Twenty times a year a wheeled outdoor robot needs this cover for its right rear flank, to keep spray and stones off the body. Positions are in mm back from midway between the axles, out from the centre line and up from the ground. The tyre, 355 across, turns 279 back and 177.5 up, and moves up to 7 farther back as its drive chain is tightened; its outer face is 332 out. A body rail has M4 threads in its upright face, 271 out, at 132 back and 433 up, and in its top, 522 up, at 118 and 245 back, both 211 out. A 4 mm deck, 243.5 out at its edge, has to end up with its top at 530. From 272 back a 4 mm rear cover slopes down to 447 back and 345 up, then drops to 300; the panel must hold its edge at a point 225 out and 190 down the slope. The next panel begins at a seam 105 back.

One piece has to be wheel flare, flank and support for two sheets. Printed in PA12 powder, those shapes need no mould, and 20 a year would hardly use one. The wall is 4 mm, so the flank, 275 out, lies on the rail's face.

The arch has a radius of 188 mm, which leaves 10.5 mm round the tyre. With the wheel moved 7 mm back, that shrinks to 4.5 mm at the arch's rear end, and the tyre still clears. The flare reaches 315 mm out and leaves the last 17 mm of tyre bare.

A 4 mm ledge runs inward along the top and down the slope. It fills the gap between rail and deck, 522 to 526, so the deck's own screws clamp the panel too. On the slope a boss has a 2.7 mm pilot for a thread-forming screw through the rear cover. One countersunk M4 screw holds the flank. The front edge stops 0.5 mm short of the seam.

CAD program (FreeCAD, mm):

```python
"""Right rear panel."""

import math
import FreeCAD as App
import Part
from FreeCAD import Vector

CLEAR_D, SINK_D = 4.5, 8.96  # M4; heads to ISO 10642
TAPPING_PILOT = 2.7
BOSS_D = 10

CHAIN_PITCH = 12.7  # 08B
AXLE_X, AXLE_Z = 22 * CHAIN_PITCH, 177.5
DECK_Z, DECK_T, WALL, LEDGE_T = 530, 4, 4, 4
BODY_Y, PANEL_Y, EDGE_R, BAND = 277, 275, 30, 36  # over the lips; over the panels' fields
BODY_REAR, DECK_REAR, REAR_KNEE, REAR_LOW = -447, -272, 345, 300
KNEE_R = 45
FRONT = 0  # the pieces run on past the seam to here
DECK_HALF, LEDGE_Y = 243.5, 200
SEAM, SEAM_GAP = -105, 1
ARCH_R, SKIRT_Z = 188, 220
FLARE_ROWS = [(250, 226), (277, 224), (305, 220), (315, 192)]  # y, radius about the axles
FLARE_SLOPE, FLARE_TIP = 23.3, (-452, 272)  # rise between the arches; rear end
PANEL_SCREW_Z, PANEL_SCREW_X = 433, -132
DECK_SCREW_Y, DECK_SCREW_X = 211, (-118, -245)
SLOPE = math.atan2(DECK_Z - REAR_KNEE, DECK_REAR - BODY_REAR)
SLOPE_UP = Vector(math.cos(SLOPE), 0, math.sin(SLOPE))
SLOPE_OUT = Vector(-math.sin(SLOPE), 0, math.cos(SLOPE))
SLOPE_SCREW = -190  # ties a rear panel to the rear cover


def block(x, y, z):
    """A box between two values on each axis."""
    return Part.makeBox(x[1] - x[0], y[1] - y[0], z[1] - z[0], Vector(x[0], y[0], z[0]))


def body_outline(y, inset=0.0):
    """The body's side view as a face, with its rear knee rounded."""
    half = (math.pi / 2 - SLOPE) / 2
    radius = KNEE_R - inset
    tangent = radius * math.tan(half)
    rear, low, top = BODY_REAR + inset, 100 + inset, DECK_Z - inset
    knee = Vector(rear, -y, REAR_KNEE - inset * math.tan(half))
    start = knee - Vector(0, 0, tangent)
    end = knee + SLOPE_UP * tangent
    a = math.pi - half
    middle = start + Vector(radius + radius * math.cos(a), 0, radius * math.sin(a))
    deck_rear = Vector(DECK_REAR + inset * math.tan(SLOPE / 2), -y, top)
    front_top, front_low, rear_low = Vector(FRONT, -y, top), Vector(FRONT, -y, low), Vector(rear, -y, low)
    edges = [
        Part.LineSegment(rear_low, start).toShape(),
        Part.Arc(start, middle, end).toShape(),
        Part.LineSegment(end, deck_rear).toShape(),
        Part.LineSegment(deck_rear, front_top).toShape(),
        Part.LineSegment(front_top, front_low).toShape(),
        Part.LineSegment(front_low, rear_low).toShape(),
    ]
    return Part.Face(Part.Wire(edges))


def body_slab(inset, y):
    slab = body_outline(LEDGE_Y, inset).extrude(Vector(0, LEDGE_Y - y, 0))
    rim = [
        e for e in slab.Edges
        if all(abs(v.Y + y) < 0.001 for v in e.Vertexes)
        and e.CenterOfMass.z > 150 and e.CenterOfMass.x < FRONT - 1
    ]
    return slab.makeFillet(EDGE_R - inset, rim)


def flare_outline(y, r):
    """Round the rear wheel, then up a tangent and round the front wheel."""
    a = math.radians(FLARE_SLOPE)
    rear, front = Vector(-AXLE_X, -y, AXLE_Z), Vector(AXLE_X, -y, AXLE_Z)
    normal, along = Vector(-math.sin(a), 0, math.cos(a)), Vector(math.cos(a), 0, math.sin(a))
    touch = front + normal * r
    off = (touch - rear).dot(normal)
    vee = rear + normal * off + along * math.sqrt(r * r - off * off)
    side, up = Vector(r, 0, 0), Vector(0, 0, r)
    return Part.Wire([
        Part.Arc(rear - side, rear + up, vee).toShape(),
        Part.LineSegment(vee, touch).toShape(),
        Part.Arc(touch, front + up, front + side).toShape(),
        Part.LineSegment(front + side, rear - side).toShape(),
    ])


def flare_slab(inset):
    rows = [flare_outline(y - inset * (k > 1), r - inset) for k, (y, r) in enumerate(FLARE_ROWS)]
    slab = Part.makeLoft(rows, True, True)
    return slab.common(block((FLARE_TIP[0] + inset, FRONT), (-400, 0), (0, DECK_Z)))


shell = body_slab(0, BODY_Y)
shell = shell.cut(body_outline(PANEL_Y, BAND).extrude(Vector(0, -BODY_Y, 0)))
shell = shell.fuse(flare_slab(0)).removeSplitter()
shell = shell.cut([body_slab(WALL, PANEL_Y - WALL), flare_slab(WALL)])
shell = shell.common(block((-500, 500), (-400, -DECK_HALF - 0.5), (0, 600)))

# the ledge that carries the deck and the rear cover
ledge = body_outline(LEDGE_Y, DECK_T).extrude(Vector(0, LEDGE_Y - DECK_HALF - 6, 0))
ledge = ledge.cut(body_outline(LEDGE_Y, DECK_T + LEDGE_T).extrude(Vector(0, -BODY_Y, 0)))
ledge = ledge.common(block((2 * BODY_REAR, FRONT), (-400, 0), (REAR_LOW, DECK_Z)))
slope_screw = Vector(DECK_REAR, -225, DECK_Z) + SLOPE_UP * SLOPE_SCREW - SLOPE_OUT * DECK_T
ledge = ledge.fuse(Part.makeCylinder(BOSS_D / 2, 12, slope_screw, SLOPE_OUT * -1)).removeSplitter()
shell = shell.fuse(ledge).removeSplitter()

# wheel arch and lower edges
shell = shell.cut(Part.makeCylinder(ARCH_R, 400, Vector(-AXLE_X, 0, AXLE_Z), Vector(0, -1, 0)))
shell = shell.cut(block((-500, 500), (-400, 0), (0, SKIRT_Z)))
shell = shell.cut(block((-500, -AXLE_X), (-400, 0), (0, FLARE_TIP[1])))

# screw holes
holes = [
    Part.makeCylinder(CLEAR_D / 2, WALL, Vector(PANEL_SCREW_X, -PANEL_Y, PANEL_SCREW_Z), Vector(0, 1, 0)),
    Part.makeCone(SINK_D / 2 + 0.5, CLEAR_D / 2 - 0.2, (SINK_D - CLEAR_D) / 2 + 0.7,
                  Vector(PANEL_SCREW_X, -PANEL_Y - 0.5, PANEL_SCREW_Z), Vector(0, 1, 0)),
    Part.makeCylinder(TAPPING_PILOT / 2, 12, slope_screw, SLOPE_OUT * -1),
]
for x in DECK_SCREW_X:
    holes.append(Part.makeCylinder(CLEAR_D / 2, LEDGE_T, Vector(x, -DECK_SCREW_Y, DECK_Z - DECK_T), Vector(0, 0, -1)))
for hole in holes:
    shell = shell.cut(hole)

panel = shell.common(block((-500 + SEAM_GAP / 2, SEAM - SEAM_GAP / 2), (-400, 400), (0, 600)))

result = panel.removeSplitter()
Part.show(result)
```
